Where a guard tube leaves an instrument's cover, a ring must set the tube's height and close the hole around it. The tube's foot is 5.98 mm in diameter, and its 6.5 mm shoulder has to stand 2.5 mm above the cover's flat top. The hole in the cover is 7.5 mm, and the tube may sit up to 0.5 mm off its centre. The ring stays on the tube for good, and fingers grip it when the guard is drawn out for repair. It is used in dry room air, 200 a year.

A turned ring in free-cutting steel suits this small, quick part; blackening is enough protection in dry air.

Its 2.5 mm height is the distance from cover to shoulder. The bore is 6.05 mm, leaving 0.035 mm a side for retaining compound. The tube's shoulder still overlaps the ring by 0.225 mm all round, so the seating force goes through metal and not through the bond.

The outside diameter follows from the hole in the cover. At 10 mm, less a 0.3 mm chamfer, the seat extends 0.95 mm beyond the hole's edge. With the tube 0.5 mm off centre, 0.45 mm of that remains, and no gap opens.

Thirty straight knurl grooves, 0.2 mm deep, give fingers a grip to twist the guard as they draw it out. The grooves run along the pull and add no hold that way, but friction is enough there, as the tube's foot slides in its bore with at least 0.02 mm of play. Both outer edges are chamfered, so that neither the knurl nor a burr scratches the cover.

The model, in CadQuery:

```python
"""Root ring."""

import cadquery as cq

RING_D, RING_H, RING_HOLE, RING_CHAMFER, KNURLS, KNURL_DEPTH = 10, 2.5, 6.05, 0.3, 30, 0.2

ring = (
    cq.Workplane("XY")
    .circle(RING_D / 2)
    .extrude(RING_H)
    .edges("%CIRCLE")
    .chamfer(RING_CHAMFER)
    .faces(">Z")
    .workplane()
    .hole(RING_HOLE)
)

# Straight knurl
knurl = (
    cq.Workplane("XY")
    .polarArray(RING_D / 2, 0, 360, KNURLS)
    .polygon(4, 2 * KNURL_DEPTH)
    .extrude(RING_H)
)

result = ring.cut(knurl)
```
